- Holds the upper nut of a robot's lift screw over the arm's nose.
- Datum: shaft axis, z 0 on top of the arm's tower.
- Tower: 33 x 30 mm top, centred at x 55.5; M5 threads at x 46 and 65, y ±8.
- Nut: 56 mm body, 15 mm long, under a 72 mm flange with six M4 screws on 64 mm. Its belt runs 25 mm below the flange's seat.
- That belt's motor pulley fixes the belt's middle at z -8.
- A second nut, fixed in the arm below, guides the same shaft; the two must line up without strain.
- Room round the shaft: 37 mm radius on the nose side.
- Loads: 375 N thrust; a dropped load brings 20 J, taken by a buffer in 6 mm.
- Quantity: 800 a year.

The belt fixes the thickness: the flange's seat has to be 25 mm above a belt that runs 8 mm below the tower's top, so the plate is 17 mm thick. That also covers the nut's 15 mm body.

It is a 36.5 mm radius round the nut with a tail, 32 mm wide, out to x 73 over the tower. Milling from 6061-T6 suits such a plain plate, and bore and top are cut in one set-up so that they are square.

There are no dowels. The M5 holes are 5.5 mm, so the housing floats 0.25 mm each way until the shaft has lined up both nuts; then it is tightened.

Treated as a spring, the buffer peaks at 2 x 20 J / 6 mm = 6.7 kN. With 39 mm of lever, the 32 x 17 mm neck sees about 170 MPa. At the first screws, whose counterbored holes more than halve the section modulus, it may pass the yield of about 275; a full drop is to be tested.

The model, in OpenSCAD:

```openscad
// Nut housing. It floats 0.25 on its screws, so that the shaft itself brings both nuts into line.

$fn = 180;
eps = 0.01;

L2 = 325;
CLEAR = 5.5;  // M5
COUNTERBORE = [10, 6];  // diameter, depth
LEAD_IN = 0.5;  // chamfer at the mouth of each seat

// Points on a bolt circle.
function ring(d, count, start = 0) =
    [for (k = [0 : count - 1]) let (a = start + 360 * k / count) d / 2 * [cos(a), sin(a)]];

// The four corners of a rectangle about x, y.
function grid(dx, dy, x = 0, y = 0) =
    [for (c = [[-1, -1], [1, -1], [1, 1], [-1, 1]]) [x + c[0] * dx / 2, y + c[1] * dy / 2]];

TOWER_X = -269.5;
TOWER_SCREWS = grid(19, 16, TOWER_X);
NUT_BODY = 56;
NUT_PCD = 64;
HOUSING_T = 17;
HOUSING_R = 36.5;
HOUSING_TAIL = [73, 32];

module above(points, z) {
    for (p = points) translate([p[0], p[1], z]) children();
}

module plain(d, depth) {
    translate([0, 0, -depth - eps]) cylinder(d = d, h = depth + 2 * eps);
}

// A bore with a lead-in.
module seat(d, depth) {
    rotate_extrude()
        polygon([
            [0, eps],
            [d / 2 + LEAD_IN, eps],
            [d / 2 + LEAD_IN, 0],
            [d / 2, -LEAD_IN],
            [d / 2, -depth - eps],
            [0, -depth - eps]
        ]);
}

module counterbored(through) {
    plain(CLEAR, through);
    translate([0, 0, -COUNTERBORE[1]])
        cylinder(d = COUNTERBORE[0], h = COUNTERBORE[1] + eps);
}

module nut_housing_outline() {
    // fillets where the tail meets the round
    offset(r = -10) offset(delta = 10) {
        circle(HOUSING_R);
        translate([0, -HOUSING_TAIL[1] / 2])
            offset(r = 5) offset(delta = -5) square(HOUSING_TAIL);
    }
}

HOUSING_SCREWS = [for (p = TOWER_SCREWS) [p[0] + L2, p[1]]];
SCREW_NUT_SCREWS = ring(NUT_PCD, 6, 30);

module housing() {
    difference() {
        linear_extrude(HOUSING_T) nut_housing_outline();
        translate([0, 0, HOUSING_T]) seat(NUT_BODY, HOUSING_T);
        above(SCREW_NUT_SCREWS, HOUSING_T) plain(4, HOUSING_T);  // tapped through
        above(HOUSING_SCREWS, HOUSING_T) counterbored(HOUSING_T);
    }
}

housing();
```
